A push from the trigger must open a spray gun's air valve by up to 7.5 mm, through one sliding part that also shuts the valve. All positions lie on its axis, from the port's face: a PTFE seat with a 5 mm bore and a 45° chamfer starting 11.6 mm deep; a PTFE bush with a 3.15 mm guide and a slightly tight lip for a 3 mm stem, ending 8.5 mm outside; the trigger's pad, 24.65 mm outside, which leans up to 16° off square to the stem when pulled; and the bore's floor, 33.5 mm deep. A spring of 6.8 mm outside and 5.4 mm inside diameter stands on that floor, is 20.5 mm long with the valve shut, and goes solid at 10.2. A rough pull can put 148 N on the stem. Compressed air brings water; 30,000 a year.

Long, thin and with one head, this part suits cold heading from wire, which wastes far less than turning a 3 mm stem out of 6.5 mm bar. Stainless steel 304 resists the water. The stem and the sealing cone are ground, because they run on PTFE.

The head is 6.5 mm across, with a 45° cone that meets the seat at 5 mm. The spring pushes on its back, centred by a 5.2 mm step.

A 4 mm tail runs on inside the spring and meets the bore's floor after 8.3 mm of lift. The spring is then 12.2 mm long and cannot be crushed solid. The rough pull goes through the metal: 148 N on 7.1 mm² is 21 MPa. The leaning pad also pushes the stem's end sideways, with 148 N × tan 16° = 42 N. The end then stands 7.85 mm out of the bush, so this bends the stem with 330 N·mm, or 124 MPa at 3 mm diameter. Together that is 145 MPa, below the 205 MPa at which even soft 304 yields.

The outer end is domed, since the trigger's pad swings across it. It is not hardened, so its wear there needs a test.

CAD program (OpenSCAD, mm):

```openscad
// Poppet.

$fn = 96;

VALVE_FLOOR = 33.5;
POPPET_D = 3;
POPPET_SEAT = -11.6;
POPPET_BACK = -13;
POPPET_TIP = 24.65;
POPPET_DOME = 1.3;
POPPET_LIFT = 8.3;
SEAT_BORE = 5;
POPPET_TAIL = POPPET_LIFT - VALVE_FLOOR;  // meets the bore's floor before the spring is solid
POPPET_OUT = [
    [3.4, POPPET_TAIL],
    [4, POPPET_TAIL + 0.3],
    [4, POPPET_BACK - 1.4],
    [5.2, POPPET_BACK - 0.6],
    [5.2, POPPET_BACK],
    [6.5, POPPET_BACK],
    for (d = [6.5, POPPET_D]) [d, POPPET_SEAT + (SEAT_BORE - d) / 2],
    // domed tip
    for (a = [0 : 3.75 : 90])
        [POPPET_D - 2 * POPPET_DOME * (1 - cos(a)), POPPET_TIP - POPPET_DOME * (1 - sin(a))]
];

// Half the section of a round piece, closed along its axis.
module section(outline) {
    polygon([
        [0, outline[0][1]],
        for (p = outline) [p[0] / 2, p[1]],
        [0, outline[len(outline) - 1][1]]
    ]);
}

module poppet() {
    rotate_extrude() section(POPPET_OUT);
}

poppet();
```
